Through this hollow rotating joint, 40 L/s of water at 8 bar, proof tested at 12, passes into the tilting barrel of a fire monitor, while a worm wheel turns it with up to 75 N m. Along its axis from the inlet's datum it meets two O-rings for a 67 mm shaft at 5 and 17 mm, a ring nut M70 x 1.5 at 22 to 28, a stop ring at 28 to 32, a worm wheel of 70.1 mm bore at 32 to 52, a 5 mm square key at 28 to 48 that locks both stop ring and wheel to the spindle, a crossed roller bearing of 70 mm bore at 52 to 65, a weather seal for 80 mm at 70, and a welded stainless elbow, 76.1 x 2.9, at 78. The jet's 1.6 kN acts 154 mm along the axis, and 60 are needed a year.

Water runs inside and the elbow is welded on, so the spindle is turned from stainless 304. The bore is 60 mm, which leaves 3.5 mm of wall under the 67 mm seal land. It opens to 70 mm toward the elbow, so the water meets no step.

The order of diameters lets everything go on from the inlet end. The land is 67 mm and the seat 70 mm, so bearing, wheel and nut pass over the sealing surface without scratching it. An 80 mm shoulder at 65 mm stops the bearing, and the nut clamps the whole stack against it.

At 12 bar the water pulls with 4.2 kN. Over the thread's core, 68.2 mm outside and 60 inside, that is 5 MPa. The jet's moment at the bearing, 1,600 N x 0.096 m = 153 N m, is small for such a tube. The keyway is the thinnest loaded place: 3 mm deep, it leaves 2 mm of wall.

CAD program (CadQuery, mm):

```python
"""Tilt spindle."""

import cadquery as cq

PIPE_D = 76.1
CASE_FROM = 16
CASE_TO = 60
SPINDLE_D, SPINDLE_BORE, SEAL_LAND, SHOULDER_D, SPINDLE_NOSE = 70, 60, 67, 80, -1
INLET_TOP = 21
RACE_TO = 65
COVER_T = 6
STOP_T = 4
WHEEL_UNDER = 6
WHEEL_KEY = 20
WORM_Z = (CASE_FROM + CASE_TO) / 2
STOP_Z = WORM_Z - WHEEL_UNDER - STOP_T
WHEEL_KEYWAY, SPINDLE_THREAD = (WORM_Z, WHEEL_KEY + 5), (INLET_TOP + 0.3, STOP_Z + 1)
TILT_COVER_Z = CASE_TO + 7
TILT_SPINDLE_END = 78

cover_z = TILT_COVER_Z
end = TILT_SPINDLE_END

start, neck = SPINDLE_THREAD[0], cover_z + COVER_T + 1
spindle = (
    cq.Workplane("XZ")
    .polyline([
        ((SPINDLE_BORE + 3) / 2, SPINDLE_NOSE),
        ((SEAL_LAND - 2) / 2, SPINDLE_NOSE),
        (SEAL_LAND / 2, SPINDLE_NOSE + 3),
        (SEAL_LAND / 2, start),
        (SPINDLE_D / 2 - 0.9, start),
        (SPINDLE_D / 2, start + 0.9),
        (SPINDLE_D / 2, RACE_TO),
        (SHOULDER_D / 2 - 0.5, RACE_TO),
        (SHOULDER_D / 2, RACE_TO + 0.5),
        (SHOULDER_D / 2, neck - 1),
        (SHOULDER_D / 2 - 1, neck),
        (PIPE_D / 2, neck),
        (PIPE_D / 2, end),
        (70 / 2, end),
        (SPINDLE_BORE / 2, RACE_TO + 1),
        (SPINDLE_BORE / 2, SPINDLE_NOSE + 6),
    ])
    .close()
    .revolve(360, (0, 0, 0), (0, 1, 0))
)

keyway = (
    cq.Workplane("YZ")
    .workplane(offset=SPINDLE_D / 2 - 3)
    .center(0, WHEEL_KEYWAY[0])
    .slot2D(WHEEL_KEYWAY[1], 5, 90)
    .extrude(3)
)

result = spindle.cut(keyway)
```
